Give the robot's tracks something to bite with. The belts are bought, of chloroprene rubber with a smooth back 50 mm wide, and they bend round wheels until that back has an 82 mm radius. The bars you design sit across the back, about 40 mm apart. Neighbouring tracks run 5 mm from each other, so nothing may stick out sideways.

The bars must catch stair edges, and they scrape sideways whenever the robot turns on the spot. At worst a single bar takes one track's full peak pull, 276 N, along the belt. The hull's ground clearance counts on at least 7 mm of height, and more than 10 mm would make the ride rough. Concrete, dust, broken glass. Each robot needs 116, which makes 1,160 a year, and there is no money for a mould.

Without a mould, a constant section is the way: natural rubber strip, cut from 8 mm sheet with slanting flanks and then to 50 mm. Natural rubber grips concrete and resists tearing.

The section is 8 mm high, 12 mm wide at the root and 8 mm at the top. The wide root keeps the bar from rolling over and gives 600 mm² to glue to the belt. The peak pull makes 276 / 600 = 0.46 MPa of shear there. If it acts right at the top, the edge also sees 276 × 8 / 1,200 = 1.8 MPa of peel, so the bond has to be tested.

A wider root would fit the wheels worse. Over 12 mm, a belt back of 82 mm radius falls away by only 0.2 mm, which the glue can fill.

Both ends are cut at 15°, which takes 2.1 mm off each end at the top. Sideways scraping then meets a slope and not a square corner that would start to peel.

The model, in CadQuery:

```python
"""Cleat."""

import math
import cadquery as cq

TRACK_W = 50
CLEAT_H, CLEAT_ROOT, CLEAT_TIP, CLEAT_BEVEL = 8, 12, 8, 15
CLEAT_SECTION = [(-CLEAT_ROOT / 2, 0), (CLEAT_ROOT / 2, 0), (CLEAT_TIP / 2, CLEAT_H), (-CLEAT_TIP / 2, CLEAT_H)]

lean = CLEAT_H * math.tan(math.radians(CLEAT_BEVEL))
side = (
    cq.Workplane("YZ")
    .polyline([(0, -TRACK_W / 2), (CLEAT_H, lean - TRACK_W / 2), (CLEAT_H, TRACK_W / 2 - lean), (0, TRACK_W / 2)])
    .close()
    .extrude(CLEAT_ROOT, both=True)
)
cleat = (
    cq.Workplane("XY")
    .polyline(CLEAT_SECTION)
    .close()
    .extrude(TRACK_W / 2, both=True)
    .intersect(side, clean=True)
)

result = cleat
```
